At the far end of a linear module, this pulley turns an AT5 toothed belt, 16 mm wide, through half a turn at up to 1,500 rpm; it has 16 teeth to match the driven pulley. From its middle plane, two 698 bearings (19 mm outside, 6 mm wide) are centred at 4.5 mm to each side on a fixed axle, so their outer rings turn with the pulley. Two loose flange rings, 1.2 mm thick with a 21.46 mm bore and a 90° countersink to 22.4 mm on the outside, stand at 8.5 mm to each side and must be held for good. The walls beside it are 10.7 mm from the middle. The belt loads it with up to 810 N. Yearly need: 1,000.

Toothed aluminium bar comes with its grooves cut, so only turning is left. The track is 17 mm wide, 1 mm more than the belt.

A 21.4 mm spigot at each end carries a flange. Once the flange is on, the spigot's rim is flared 0.5 mm into the countersink, which needs no screws and keeps the whole width at 19.4 mm between the walls.

The outer rings turn under a load of fixed direction, so they would creep in a loose seat. The seats are therefore held to N6, 18.976 to 18.989 mm. They begin 2.2 mm inside the ends, behind a 19.3 mm mouth, so that flaring can't squeeze them. A rib 3 mm wide, bored to 17 mm, stands between the bearings and sets their places. Under the belt grooves 1.4 mm of wall remains over the seats.

CAD program (CadQuery, mm):

```python
"""Idler pulley."""

import math
import cadquery as cq

SEAT_UNDER = 0.018
SMALL_BEARING = (8, 19, 6)  # 698-2RS
IDLER_SPIGOT = 21.4
IDLER_FLANGE_T = 1.2
IDLER_FLARE = 0.5
IDLER_MOUTH, IDLER_SINK = 19.3, 2.2  # the bearing seats begin behind a wider mouth, clear of the flanges
IDLER_RIB = 17  # bore of the rib between the two bearings
AT5 = dict(pitch=5, line=0.61, wide=16, groove=(1.2, 3.64, 2.52))
MAIN_W = AT5["wide"] + 1
TIP_R = 0.3
MAIN_TEETH = 16
IDLER_W = MAIN_W + 2 * IDLER_FLANGE_T


def pitch_radius(belt, teeth):
    return teeth * belt["pitch"] / (2 * math.pi)


def rim_radius(belt, teeth):
    return round(pitch_radius(belt, teeth) - belt["line"], 2)


def tooth_form(high, root, tip):
    """A pulley's groove, pointing along -x from the origin."""
    return cq.Workplane("XY").polyline(
        [(-high, -tip / 2), (0, -root / 2), (0.1, -root / 2), (0.1, root / 2), (0, root / 2), (-high, tip / 2)]
    ).close()


def toothed_bar(belt, teeth, length):
    """Toothed bar, which is sold with its grooves cut to size, with a tooth on +x."""
    rim = rim_radius(belt, teeth)
    groove = tooth_form(*belt["groove"]).extrude(length, both=True).val()
    grooves = (
        cq.Workplane("XY")
        .polarArray(rim, 180 / teeth, 360, teeth)
        .eachpoint(lambda loc: groove.moved(loc))
    )

    def at_tip(edge):
        c = edge.Center()
        return abs(math.hypot(c.x, c.y) - rim) < 0.001 and abs(c.y) > 0.001

    return (
        cq.Workplane("XY")
        .circle(rim)
        .extrude(length / 2, both=True)
        .cut(grooves)
        .edges("|Z")
        .filter(at_tip)
        .fillet(TIP_R)
    )


def turned(upper):
    """Solid of revolution about z, from the upper half of its (radius, z) outline."""
    lower = [(r, -z) for r, z in reversed(upper)]
    return cq.Workplane("XZ").polyline(upper + lower).close().revolve(360, (0, 0), (0, 1))


_, seat, width = SMALL_BEARING
end = IDLER_W / 2
seat_r = (seat - SEAT_UNDER) / 2
seat_lead = (IDLER_MOUTH - seat) / 2

spigot = turned([
    (0, end),
    (IDLER_SPIGOT / 2 + IDLER_FLARE, end),
    (IDLER_SPIGOT / 2, end - IDLER_FLARE),
])

bore = turned([
    (0, end),
    (IDLER_MOUTH / 2 + IDLER_FLARE, end),
    (IDLER_MOUTH / 2, end - IDLER_FLARE),
    (IDLER_MOUTH / 2, end - IDLER_SINK),
    (seat_r + seat_lead, end - IDLER_SINK),
    (seat_r, end - IDLER_SINK - seat_lead),
    (seat_r, end - IDLER_SINK - width),
    (IDLER_RIB / 2, end - IDLER_SINK - width),
])

result = toothed_bar(AT5, MAIN_TEETH, MAIN_W).union(spigot).cut(bore)
```
